- Seals a removable control panel against the sloping tail of a robot's hull, aiming at IP54.
- Datum: the middle of the slope's upper edge; distances run down the slope.
- The hull's opening is 296 mm wide, from 32 to 150 mm down, with 10 mm corner radii.
- The flat face round it is 344 mm wide and ends at a bend 177 mm down.
- Six round metal stops, 7.1 mm across, hold the panel 2 mm off the hull: at 67 and 159 mm to each side, 22 mm down, and at 159 mm to each side, 155 mm down.
- The panel comes off for service and goes back on the same seal.
- Sixty a year.

The stops fix the gap at 2 mm, so the seal has to be thicker than that, soft, and closed-cell: open cells squeezed this little would let water soak through. I take 3 mm soft closed-cell EPDM foam: squeezed by a third, it presses on both faces without bowing the panel between its screws.

It is cut in one piece from self-adhesive sheet, so there are no joints at the corners to leak. The adhesive keeps it on the hull when the panel comes off.

The frame is 344 by 154 mm outside and follows the opening inside. That leaves 24 mm at the sides, 20 mm at the top and 16 mm at the bottom. Each stop passes through a 7.5 mm hole, 0.2 mm clear all round, so the foam is not pinched under it. At the upper stops a little over 6 mm of foam remains on each side of the hole.

CAD program (CadQuery, mm):

```python
"""Tail gasket."""

import cadquery as cq

SIDES = (-1, 1)  # right, left
HULL_HALF = 175
HULL_T = 3
HULL_IN = HULL_HALF - HULL_T
GASKET_T = 3
GASKET_STOP = 7.1  # self-clinching standoffs M5 take the screws, and stand as high as the squeezed foam
EDGE_SCREW_X, INNER_SCREW_X = 159, 67
SCREW_ROW = (-EDGE_SCREW_X, -INNER_SCREW_X, INNER_SCREW_X, EDGE_SCREW_X)
PANEL_SCREWS = [*((x, 22) for x in SCREW_ROW), *((s * EDGE_SCREW_X, 155) for s in SIDES)]
WINDOW_HALF = 148
PANEL_WINDOW = (32, 150)
PANEL_SEAL = (12, 166)


def rounded_plate(half_width, span, radius):
    return (
        cq.Workplane("XY")
        .center(0, sum(span) / 2)
        .rect(2 * half_width, span[1] - span[0])
        .extrude(GASKET_T)
        .edges("|Z")
        .fillet(radius)
    )


def cover_gasket(span, opening, screws):
    screw_holes = cq.Workplane("XY").pushPoints(screws).circle(GASKET_STOP / 2 + 0.2).extrude(GASKET_T)
    return (
        rounded_plate(HULL_IN, span, 5)
        .cut(rounded_plate(WINDOW_HALF, opening, 10))
        .cut(screw_holes)
    )


result = cover_gasket(PANEL_SEAL, PANEL_WINDOW, PANEL_SCREWS)
```
